- On a moving carrier, this lever pushes a microplate into the opposite corner of its nest. At the loading end it must stand open.
- Datum: pivot axis, on the carrier's floor; x right, y back.
- Pivot: a steel bush of 4.94 mm, with 6.1 mm under its head.
- Plate: the located corner has its sides at x = 4.6 and y = -12.1, with a radius of 3.2 mm. Before that, the plate may lie 0.6 mm further right and 0.7 mm further back. It must be pushed left and forward.
- Spring: 3 mm across, pressing right at y = 14, 2.6 mm above the floor, with about 3 N when a plate is held.
- Release: a fixed 4 mm pin, at (6.1, 34.6) when the carrier is at the loading end.
- The carrier has a wall at x = -7. Behind y = 20, the lever passes a slot 7.5 mm high.
- No grease near the plate.
- 500 a year.

One push has to move the plate in two directions, so the finger meets its corner with a face at 45°. The spring acts 14 mm from the pivot and the corner 11.8 mm, which gives 3 x 14/11.8 = 3.6 N, or 2.5 N along each side.

The lever rubs on bush, pin and plate without grease. Acetal suits that, and at 500 a year I mill it from 6 mm thickness. The 5 mm bore runs freely on the bush, whose length leaves 0.1 mm of end play.

The tail meets the release pin 33 mm from the pivot and is held 10° open. The finger then stands 1.9 mm off the located corner. A plate at the far end of its play still has 0.9 mm, so it drops in freely.

The tail's left edge slants away toward its end. If it ran straight, the open lever would have no clearance left at the carrier's wall. A pocket 3.6 mm wide and 2 mm deep keeps the spring's end in place.

CAD program (CadQuery, mm):

```python
"""Locking arm. Drawn shut: the slanted finger lies on the plate's corner."""

import cadquery as cq

LOCK_T = 6
LOCK_TAIL = (10, 33)
LOCK_SPRING_Y = 14
LOCK_SPRING_Z = 2.6


def corner(x, y):
    """Selects the upright edge at a corner of the plan."""
    return cq.selectors.NearestToPointSelector((x, y, LOCK_T / 2))


tail, reach = LOCK_TAIL
plan = [
    (-6.05, -9.5),
    (0.05, -9.5),
    (7.55, -17),
    (10.5, -17),
    (tail, reach + 3),
    (3, reach + 3),
    (-1, 19),
    (-1, 8),
    (-4.5, 4),
    (-6.2, -8),
]

arm = (
    cq.Workplane("XY")
    .polyline(plan)
    .close()
    .extrude(LOCK_T)
    .edges(corner(10.5, -17) + corner(tail, reach + 3) + corner(3, reach + 3))
    .fillet(1.5)
    .edges(corner(0.05, -9.5) + corner(-1, 8))
    .fillet(3.5)
)
arm = arm.cut(cq.Workplane("XY").circle(2.5).extrude(LOCK_T))

spring_hole = (
    cq.Workplane("YZ", origin=(-1, LOCK_SPRING_Y + 0.2, LOCK_SPRING_Z))
    .circle(3.6 / 2)
    .extrude(2)
)

result = arm.cut(spring_hole)
```
